The video recorder of a toy quadcopter is a bare circuit board, 0.8 mm thick, that needs a cover under the belly. Positions are from the aircraft's centre, x forward, y left, z from the floor.

The board's underside is at z 6.3. It spans x −9 to 8.2 and y ±8.6, but only y ±6.2 behind x −5.6, and it warms up while recording. Pins on the body above hold it down. A micro SD card (15 × 11 × 1 mm) goes in from the left, centred on x 0, just under the board, and users pull it by fingernail.

A flat lead 6 mm wide runs forward from the board's top to a camera housing whose rear wall is at x 13.9. That wall has a notch for a duct's end, 11.4 mm wide from z 6 up. Three leads 0.4 mm thick, which feed the recorder, come back the same way above the flat one. The lead's stiff end, 12.5 mm wide, covers x 6.9 to 11.9.

The body's underside is at z 8.1, with 2.8 mm bosses at (−8.4, ±9) and (−22, 0) that end at z 5.4 and take 1.4 mm screws from below. At y 8.8 to 10 a tab 12 mm wide, centred on x 0, hangs from the body to z 6.4 and closes the cover's side above the card. Keep above z 3 for landing. Output is 100,000 aircraft a year, one each.

A shallow tray does the job: 20 × 20 mm outside, with 1.2 mm walls and its floor at z 3.5. ABS moulding gives the ledges, posts and slots in one shot.

Ledges carry the board at z 6.3 against the pins above. Three posts take the body's bosses with 0.1 mm of play. The third stands at the rear edge of a separate bar behind the tray, joined by a narrow bridge.

The card's notch is 12.2 mm wide and open from z 4.55 up to the rim. The floor there is 0.15 mm lower for 2.8 mm inward, to clear the card's lip, and a round hollow in the floor's edge, 2.4 mm deep, lets a fingernail reach the lip.

The camera lead and the three feed leads pass through a duct 8.8 mm wide inside. At the tray the duct opens to 13.1 mm, because the lead's stiff 12.5 mm end lies there. This wide part runs on to x 12.2 inside, 0.3 mm past the stiff end, because a wall at x 11.9 would leave that end no play. The housing's notch sets the duct's underside at z 6, so a floor as thick as the tray's walls would reach z 7.2, 0.1 mm above the board's top, on which the stiff end lies. The floor of the whole duct is therefore 1.0 mm thick: at z 7.0 it stays 0.1 mm below the board's top and puts no step under the lead. Two slots 1.2 mm wide in the floor let air reach the board.

The part in FreeCAD (millimetres):

```python
"""Recorder case."""

import math
import FreeCAD as App
import Part
from FreeCAD import Vector

LOW_WALL = 1.2
DRAFT = 1.0
LEAN = math.tan(math.radians(DRAFT))
PLAY = 0.1  # on each side of a moulded fit
CLEAR_D = 1.6
WELL_D = 2.9
SPIGOT_D = 2.8
POST_R = 2.65  # thick enough round its screw to fill
FLOOR_Z = 8.1
BELLY_Z, BELLY_SEAT, BELLY_BOSS_Z = 3.5, 4.7, 5.4
CASE_POSTS = [(-8.4, 9.0), (-8.4, -9.0), (-22.0, 0)]
BLOCK_REAR = 13.9
TRAY_REAR, TRAY_FRONT, TRAY_HALF_W = -10.4, 9.6, 10.0
BAR_REAR, BAR_FRONT, BAR_WAIST = -21.0, -16.0, -17.5
DUCT_Z, DUCT_HALF_W = 6.0, 5.6  # covers the camera's flat lead
DUCT_FLOOR_T = 1.0  # thinner than the walls, to stay below the board's top
CARD_SLOT_W, CARD_SLOT_Z = 12.2, (4.55, 6.4)  # micro SD, 11 x 15 x 1 at its lip, which hangs lower than the socket
CARD_SILL_L = 2.8  # the sill runs on into the floor, under the whole lip
NAIL_R, NAIL_DEPTH = 3.5, 2.4  # a fingernail reaches the card's lip
CASE_VENTS, CASE_VENT_W = [((0.2, -6.4), 11, -4), ((-1.2, -2.3), 12.5, -16)], 1.2  # centre, length, angle
RECORDER_Z = 6.3
RECORDER = [(8.2, 8.6), (-5.6, 8.6), (-5.6, 6.2), (-9.0, 6.2)]  # left half of its outline
FLEX_X = 6.9
FLEX_HEAD_L, FLEX_HEAD_W = 5.0, 12.5  # the camera's flat lead is 6 wide, and ends in this head with its 24 fingers
DUCT_MOUTH_X, DUCT_MOUTH_HALF_W = FLEX_X + FLEX_HEAD_L + 3 * PLAY, FLEX_HEAD_W / 2 + 3 * PLAY  # inside the duct, where it widens for that head
RECORDER_STOPS = [(-3.6, 7.8), (-3.6, -7.8), (6.9, 7.8), (6.9, -7.8)]

UP = Vector(0, 0, 1)


def outline(z, *corners):
    """A closed wire through these corners at height z."""
    points = [Vector(x, y, z) for x, y in corners]
    return Part.makePolygon(points + points[:1])


def other_side(points):
    """The same run on the other side of the first axis, backward."""
    return [(a, -b) for a, b in reversed(points)]


def round_body(profile, x=0, y=0):
    """A round body about the upright through x, y, from its half section."""
    section = [(0, profile[0][1]), *profile, (0, profile[-1][1])]
    points = [Vector(x + r, y, z) for r, z in section]
    face = Part.Face(Part.makePolygon(points + points[:1]))
    return face.revolve(Vector(x, y, 0), UP, 360)


def rectangle(z, x0, x1, y0, y1, grow=0.0):
    return outline(z, (x0 - grow, y0 - grow), (x1 + grow, y0 - grow), (x1 + grow, y1 + grow), (x0 - grow, y1 + grow))


def block(x0, x1, y0, y1, z0, z1):
    """A drafted block, of these sizes at z0 and narrower toward z1."""
    if abs(z1 - z0) <= 2.5:  # low walls go without draft
        return Part.makeBox(x1 - x0, y1 - y0, abs(z1 - z0), Vector(x0, y0, min(z0, z1)))
    return Part.makeLoft([rectangle(z0, x0, x1, y0, y1), rectangle(z1, x0, x1, y0, y1, -LEAN * abs(z1 - z0))], True, True)


def well(x, y, z0, seat, z1):
    """The well for a screw's head from z0 up to its seat, and the shank's hole on to z1."""
    return round_body([(WELL_D / 2 + LEAN * (seat - z0), z0), (WELL_D / 2, seat), (CLEAR_D / 2, seat), (CLEAR_D / 2, z1)], x, y)


def belly_posts(case, places):
    """Posts that take the body's bosses from above and a screw from below."""
    for x, y in places:
        post = round_body([(POST_R - 0.4, BELLY_Z), (POST_R - 0.07, BELLY_Z + 0.35), (POST_R, FLOOR_Z)], x, y)
        if y == 0:
            post.rotate(Vector(x, y, 0), UP, 45)  # keeps the post's seam inside the bar's wall
        case = case.fuse(post)
        case = case.cut(round_body([(SPIGOT_D / 2 + PLAY, BELLY_BOSS_Z), (SPIGOT_D / 2 + PLAY + 0.03, FLOOR_Z - 0.3), (SPIGOT_D / 2 + PLAY + 0.3, FLOOR_Z)], x, y))
        case = case.cut(well(x, y, BELLY_Z, BELLY_SEAT, BELLY_BOSS_Z))
    return case


def bar_plan(z, less=0.0):
    side = [(BAR_WAIST - less, 0), (BAR_FRONT - less, TRAY_HALF_W - less), (BAR_REAR + less, TRAY_HALF_W - less)]
    return outline(z, *side, *other_side(side[1:]))


def chamfer_bottom(shape, size):
    return shape.makeChamfer(size, [e for e in shape.Edges if abs(e.CenterOfMass.z - BELLY_Z) < 0.01])


def slot(centre, length, width, angle, z, height):
    """An upright slot with round ends, of this overall length."""
    r = width / 2
    a = length / 2 - r
    wire = Part.Wire([
        Part.LineSegment(Vector(-a, -r, 0), Vector(a, -r, 0)).toShape(),
        Part.Arc(Vector(a, -r, 0), Vector(a + r, 0, 0), Vector(a, r, 0)).toShape(),
        Part.LineSegment(Vector(a, r, 0), Vector(-a, r, 0)).toShape(),
        Part.Arc(Vector(-a, r, 0), Vector(-a - r, 0, 0), Vector(-a, -r, 0)).toShape(),
    ])
    body = Part.Face(wire).extrude(Vector(0, 0, height))
    body.Placement = App.Placement(Vector(centre[0], centre[1], z), App.Rotation(UP, angle))
    return body


def make_recorder_case():
    depth = FLOOR_Z - BELLY_Z
    tray = block(TRAY_REAR, TRAY_FRONT, -TRAY_HALF_W, TRAY_HALF_W, FLOOR_Z, BELLY_Z)
    bar = Part.makeLoft([bar_plan(BELLY_Z, LEAN * depth), bar_plan(FLOOR_Z)], True, True)
    case = chamfer_bottom(tray, 0.3)
    for body in [
        chamfer_bottom(bar, 0.3),
        block(BAR_WAIST - 0.5, TRAY_REAR + 0.5, -2, 2, FLOOR_Z - 1.2, FLOOR_Z),
        block(TRAY_FRONT - 0.5, BLOCK_REAR + LOW_WALL, -DUCT_HALF_W, DUCT_HALF_W, DUCT_Z, FLOOR_Z),
        block(TRAY_FRONT - 0.5, DUCT_MOUTH_X + LOW_WALL, -DUCT_MOUTH_HALF_W - LOW_WALL, DUCT_MOUTH_HALF_W + LOW_WALL, DUCT_Z, FLOOR_Z),
    ]:
        case = case.fuse(body)
    for hollow in [
        block(TRAY_REAR + LOW_WALL, TRAY_FRONT - LOW_WALL, LOW_WALL - TRAY_HALF_W, TRAY_HALF_W - LOW_WALL, FLOOR_Z, BELLY_Z + LOW_WALL),
        Part.makeLoft([bar_plan(BELLY_Z + LOW_WALL, LOW_WALL + LEAN * depth), bar_plan(FLOOR_Z, LOW_WALL)], True, True),
        block(TRAY_FRONT - LOW_WALL - 0.5, BLOCK_REAR + 2, LOW_WALL - DUCT_HALF_W, DUCT_HALF_W - LOW_WALL, DUCT_Z + DUCT_FLOOR_T, FLOOR_Z),
        block(TRAY_FRONT - LOW_WALL - 0.5, DUCT_MOUTH_X, -DUCT_MOUTH_HALF_W, DUCT_MOUTH_HALF_W, DUCT_Z + DUCT_FLOOR_T, FLOOR_Z),
    ]:
        case = case.cut(hollow)
    case = belly_posts(case, CASE_POSTS)
    # Ledges under the recorder board, clear of the card
    for x, y in RECORDER_STOPS:
        if y < 0 or x > CARD_SLOT_W / 2:
            case = case.fuse(block(x - 0.5, x + 0.5, *sorted((y - math.copysign(0.6, y), math.copysign(TRAY_HALF_W - 0.5, y))), BELLY_Z + 0.5, RECORDER_Z))
    case = case.fuse(block(TRAY_REAR + 0.5, TRAY_REAR + 2.4, -0.5, 0.5, BELLY_Z + 0.5, RECORDER_Z))
    # The card's notch with its sill, and two vents in the floor
    case = case.cut(block(-CARD_SLOT_W / 2, CARD_SLOT_W / 2, TRAY_HALF_W - LOW_WALL - 0.2, TRAY_HALF_W + 1, FLOOR_Z, CARD_SLOT_Z[0]))
    case = case.cut(block(RECORDER[1][0], CARD_SLOT_W / 2 - PLAY, TRAY_HALF_W - CARD_SILL_L, TRAY_HALF_W, BELLY_Z + LOW_WALL, CARD_SLOT_Z[0]))
    for centre, length, angle in CASE_VENTS:
        case = case.cut(slot(centre, length, CASE_VENT_W, angle, BELLY_Z, LOW_WALL + 0.3))
    case = case.cut(Part.makeCylinder(NAIL_R, LOW_WALL + 0.3, Vector(0, TRAY_HALF_W - NAIL_DEPTH + NAIL_R, BELLY_Z)))
    return case.removeSplitter()


result = make_recorder_case()
Part.show(result)
```
